A servo motor has to carry its ratings where a fitter can read them for as long as it runs. The plate goes on the side of the rear end casting. Datum: the centre of the hole pattern.

- Casting: flat painted face, with free room of 82 x 60 mm round the datum
- Four blind holes of 2 mm in the casting, 35 mm to each side along the motor and 18 mm up and down, for studs with 3.5 mm heads
- Clear field for the text: 60 x 30 mm at least
- Stands out from the face by 3 mm at most, stud heads of 1.2 mm included
- Oil, coolant and wiping; surface up to about 100 °C
- 400 a year

The hole pattern is 70 x 36 mm. With 4 mm of metal beyond each hole's centre, the plate becomes 78 x 44 mm. Between the stud heads a field 66 mm long stays free over the full height, more than the text needs.

At 0.8 mm thick the sheet stands only 2 mm out with the stud heads on, and still lies flat between its corners. The holes are 2.2 mm, so four studs find their 2 mm holes in the casting without forcing.

I choose 5052-H32 aluminium: it stands the heat and coolant, where a glued film could lift. Laser cutting makes outline and holes in one go with no tool to pay for. The corners are rounded by 1.5 mm, so a wiping cloth does not catch.

The ratings are laser-engraved 0.1 mm deep in the middle 60 x 30 mm of the outer face before the plate is fitted. A blank plate would tell the fitter nothing, and plain printing could wear off under coolant and wiping. Under the strokes 0.7 mm of metal remains. The program builds the plate without its text, which goes to the engraver with the order, as a drawing of its own.

The part in OpenSCAD (millimetres):

```openscad
// Rating plate.

$fn = 96;

plate = [78, 44, 0.8];
plate_r = 1.5;
rivet_pitch = [70, 36];
rivet_hole = 2.2;
rivets = [for (i = [-1, 1], j = [-1, 1]) [i * rivet_pitch[0] / 2, j * rivet_pitch[1] / 2]];

module rating_plate() {
    // the ratings are then engraved 0.1 deep in the upper face, within 60 x 30 round the middle
    linear_extrude(plate[2])
        difference() {
            offset(r = plate_r)
                square([plate[0] - 2 * plate_r, plate[1] - 2 * plate_r], center = true);
            for (p = rivets)
                translate(p)
                    circle(d = rivet_hole);
        }
}

rating_plate();
```
